Two parallel cross shafts in a robot's wrist, 86 mm apart, must turn at equal speed in opposite directions, and the same gear is to serve on both: 2,400 a year. Each shaft is 12.01 mm thick with a 4 × 4 × 12 key. Along it, 15 mm is free between a bearing's inner ring and the shim under a circlip. Beside the bearing, screw heads on a 62 mm circle stand up 2.2 mm from the ring's face. The cover's pocket has a radius of 46.5 mm round each shaft. The drive's limit puts about 16 N m on the gear, reversing; the motor's own peak would give 32 N m. It runs in grease at up to 1,900 rpm.

Equal gears at 86 mm centres need a pitch diameter of 86 mm: 43 teeth of module 2. The tips are 90 mm across and clear the pocket by 1.5 mm.

The rim must pass over the screw heads, so a 20 mm hub stands out 3 mm and bears on the inner ring alone. That leaves 0.8 mm over the heads and 12 mm for the teeth. Even at 32 N m the tooth force is only 32 / 0.043 = 744 N. The blank is turned from 16MnCr5, broached, hobbed and case hardened, and the bore is ground to 12 mm.

The key is the weak spot. At 16 N m its flank bears 2.7 kN on 8 × 1.5 mm, or 222 MPa. At 32 N m it would be twice that, so the light press on the shaft has to share the load.

The model, in CadQuery:

```python
"""Cheek gear."""

import math
import cadquery as cq

LEAD_IN = 0.5
HUB = 20
BORE = 12

# The keyway in the hub
KEY_WIDTH = 4
HUB_DEPTH = 1.8

# The spur gear's teeth
MODULE = 2
TEETH = 43
Z0 = 3
Z1 = 15
THIN = 0.04
TIP = MODULE * (TEETH + 2)


def flank(count=5):
    """Points (radius, half the gap's angle) up one involute flank, from the root to the tip."""
    pitch = MODULE * TEETH / 2
    base, root, top = pitch * math.cos(math.radians(20)), pitch - 1.25 * MODULE, pitch + MODULE

    def involute(radius):
        angle = math.acos(base / radius)
        return math.tan(angle) - angle

    radii = [root + (top - root) * (k / (count - 1)) ** 1.5 for k in range(count)]
    return [(r, (math.pi / 2 + THIN) * MODULE / (2 * pitch) + involute(r) - involute(pitch)) for r in radii]


def tooth_gaps():
    """What the hob takes away."""
    side, step = flank(), 2 * math.pi / TEETH
    gaps = cq.Workplane("XY", origin=(0, 0, Z0)).circle(TIP / 2 + 1)
    for k in range(TEETH):
        rising, falling = (
            [(r * math.cos(middle + s * a), r * math.sin(middle + s * a)) for r, a in side]
            for middle, s in (((k - 0.5) * step, 1), ((k + 0.5) * step, -1))
        )
        gaps = gaps.lineTo(*rising[0]) if k else gaps.moveTo(*rising[0])
        gaps = (
            gaps.threePointArc(rising[2], rising[-1])
            .lineTo(*falling[-1])
            .threePointArc(falling[2], falling[0])
        )
    return gaps.close().extrude(Z1 - Z0)


hub, bore, outside = HUB / 2, BORE / 2, TIP / 2

# The turned blank, with its square outer corners broken
blank = (
    cq.Workplane("XZ")
    .polyline([
        (bore + LEAD_IN, 0),
        (hub - LEAD_IN, 0),
        (hub, LEAD_IN),
        (hub, Z0),
        (outside - LEAD_IN, Z0),
        (outside, Z0 + LEAD_IN),
        (outside, Z1 - LEAD_IN),
        (outside - LEAD_IN, Z1),
        (bore + LEAD_IN, Z1),
        (bore, Z1 - LEAD_IN),
        (bore, LEAD_IN),
    ])
    .close()
    .revolve(360, (0, 0), (0, 1))
)

# The hub's keyway, toward +x
keyway = cq.Workplane("XY").box(bore + HUB_DEPTH, KEY_WIDTH, Z1, centered=(False, True, False))

result = blank.cut(tooth_gaps()).cut(keyway)
```
